- Upright that carries a camera head above a mobile robot.
- Datum: its lower end.
- Below, a foot with a spigot of 96.9 mm, 20 mm long; above, a collar with the same spigot, which must start 390 mm higher. Both are 104 mm across where they meet this piece.
- Each spigot has three M4 threads at 120°, halfway along it; the upper three stand straight above the lower three.
- Cables for the head run up inside.
- Load: someone may push sideways with 100 N, 45 mm above the upper end. The head itself weighs little.
- It stands in plain view, and no screw head may stick out.
- Needed: 30 a year.

The spigots and the wish for a flush outside fix the outer diameter at 104 mm, and drawn tube comes close to the finished part. Both ends are faced and bored on the lathe, the screw holes drilled, and the outside painted. The bores are masked, as 0.05 mm of paint on their walls would use up the spigots' play.

The wall follows from the screws, not from the load. The ends are bored to 97 mm for 21 mm, which gives the spigots 0.1 mm of play and a little depth to spare. That leaves 3.5 mm of wall, and an M4 countersink takes 2.5 of it. With 1 mm less, the countersinks would end in a knife edge. Elsewhere the wall is 4 mm.

The push makes 100 × 0.435 = 44 N·m at the foot. The bored end has a modulus of about 26,900 mm³, so the stress is 1.6 MPa. The top moves by about 0.02 mm against the foot.

The part in CadQuery (millimetres):

```python
"""Mast tube."""

import math
import cadquery as cq

LEAD = 0.5  # lead-in chamfer
CLEAR = 4.5  # M4 clearance
SUNK_HEAD, SUNK_BELOW = 2.24, 0.25  # ISO 10642 head in diameters, and how far it lies under the face
R, WALL, BORE, SPIGOT, LENGTH = 52, 4, 48.5, 20, 390

sink = SUNK_HEAD * 4 + 2 * SUNK_BELOW
over = 0.4

tube = (
    cq.Workplane("XZ")
    .polyline([
        (R, 0),
        (R, LENGTH),
        (BORE + LEAD, LENGTH),
        (BORE, LENGTH - LEAD),
        (BORE, LENGTH - SPIGOT - 1),
        (R - WALL, LENGTH - SPIGOT - 1),
        (R - WALL, SPIGOT + 1),
        (BORE, SPIGOT + 1),
        (BORE, LEAD),
        (BORE + LEAD, 0),
    ])
    .close()
    .revolve(360, (0, 0), (0, 1))
)

# Countersunk screw holes at both ends, started just outside the tube
for angle in (0, 120, 240):
    c, s = math.cos(math.radians(angle)), math.sin(math.radians(angle))
    side = cq.Plane(origin=((R + over) * c, (R + over) * s, 0), xDir=(0, 0, 1), normal=(c, s, 0))
    tube = (
        tube.copyWorkplane(cq.Workplane(side))
        .pushPoints([(SPIGOT / 2, 0), (LENGTH - SPIGOT / 2, 0)])
        .cskHole(CLEAR, sink + 2 * over, 90, depth=R - BORE + 2 * over)
    )

result = tube
```
